This cam turns stored spring energy into the closing stroke of a three-pole circuit breaker. Its 20 mm shaft is the datum.

It lifts a 24 mm roller on a 57.5 mm rocker, pivoted 74 mm behind and 25 below. Links beside the roller stand 17 mm apart. The roller's centre rests 33.1 mm from the axis, below and behind it. The contacts meet at 48.5, and it must reach 61.6, which is 1.2 beyond its latched place.

Seen from the right, the shaft turns clockwise. The springs are slack 172° after release; by then the roller must be free to fall back. Their torque peaks at 45 N m, about 60° after release. The roller presses lightly at first, then with about 2.8 kN as the contacts meet. The cam must not stall there.

A radius of 62 mm is free. 10,000 closings, greased, indoors; 1,200 cams a year.

The outline follows the torque. From a base radius of 20 mm the cam rises to 49.6 over 128°. The first part is steep, up to about 42 mm per radian, because the load is still light. Where the contacts meet, the rise drops to about 13 mm per radian: 2.8 kN x 13 mm = 36 N m, against the 44 or so available there. So the springs push through without needing momentum.

The rise eases into the crest, so the roller stays on it. Over the next 25° the cam sinks by 0.25 mm, setting the linkage down toward its latch. A radial back then frees the roller: at 172° it is 1 mm clear.

At 12 mm thick, the cam carries 230 N per mm of width. I mill it from 16MnCr5 flat bar and case-harden it, then hone the bore.

A 5 mm spring pin through cam and shaft carries the torque. Its hole emerges where the roller never touches.

The model, in CadQuery:

```python
"""Closing cam, drawn about its shaft's axis as seen from the right, with the springs slack: x runs to the rear, y up.

The centres MAIN, CAMSHAFT and ROCKER are measured from the case's front edge and mounting face.
"""

import math
import cadquery as cq


def polar(radius, angle):
    return cq.Vector(radius * math.cos(math.radians(angle)), radius * math.sin(math.radians(angle)))


def heading(way):
    return math.degrees(math.atan2(way.y, way.x))


def meet(a, from_a, b, from_b, side):
    """The point at these distances from a and b, left (1) or right (-1) of the way from a to b."""
    span = (b - a).Length
    return a + polar(from_a, heading(b - a) + side * math.degrees(math.acos((span**2 + from_a**2 - from_b**2) / (2 * span * from_a))))


PLAY = 0.05  # comes off the cam's top radius
MAIN = cq.Vector(130, 130)
MAIN_LIFT = 54
CAMSHAFT = cq.Vector(70, 268)
CAMSHAFT_D = 20
CAM_T, CAM_BASE, ROLLER_R = 12, 20, 12
CAM_RISE, CAM_CREST, CAM_NOSE, CAM_FALL = 124, 252, 277, 0.25
CAM_FLANK = (20.3, 21.2, 22.85, 26.5, 32.4, 36.15, 37.85, 39.55, 41.4, 43.3, 45.15, 46.8, 47.95, 48.85, 49.25)  # radii at even steps
ROCKER, ROCKER_ARM, DRIVE_ARM, DRIVE_ANGLE, DRIVE_LINK = cq.Vector(144, 243), 57.5, 32, 146, 93
ROLLER_LIFTED = meet(ROCKER, ROCKER_ARM, MAIN + polar(DRIVE_ARM, DRIVE_ANGLE + MAIN_LIFT), DRIVE_LINK, -1)
CAM_TOP = (ROLLER_LIFTED - CAMSHAFT).Length - ROLLER_R - PLAY
CAM_PIN_D, CAM_PIN_ANGLE = 5, 125

step = (CAM_CREST - CAM_RISE) / (len(CAM_FLANK) + 1)
rise = [polar(r, CAM_RISE + k * step) for k, r in enumerate((CAM_BASE, *CAM_FLANK, CAM_TOP))]
nose = polar(CAM_TOP - CAM_FALL, CAM_NOSE)
foot = polar(CAM_BASE, CAM_NOSE)

cam = (
    cq.Workplane("XY")
    .spline(rise, tangents=(polar(1, CAM_RISE + 90), polar(1, CAM_CREST + 90)), scale=False)
    .tangentArcPoint(nose, relative=False)
    .lineTo(foot.x, foot.y)
    .threePointArc(polar(CAM_BASE, (CAM_NOSE + 360 + CAM_RISE) / 2), rise[0])
    .close()
    .extrude(CAM_T)
)

# the hollow corner rounded for the cutter, and the sharp one for the quench
cam = cam.edges("|Z").edges(cq.selectors.NearestToPointSelector((foot.x, foot.y, CAM_T / 2))).fillet(5.5)
cam = cam.edges("|Z").edges(cq.selectors.NearestToPointSelector((nose.x, nose.y, CAM_T / 2))).fillet(2)

cam = cam.faces(">Z").workplane(origin=(0, 0, CAM_T)).hole(CAMSHAFT_D)

# cross hole through the axis, for a spring pin
pin_hole = (
    cq.Workplane(cq.Plane(origin=(0, 0, CAM_T / 2), xDir=(0, 0, 1), normal=polar(1, CAM_PIN_ANGLE)))
    .circle(CAM_PIN_D / 2)
    .extrude(22, both=True)
)

result = cam.cut(pin_hole)
```
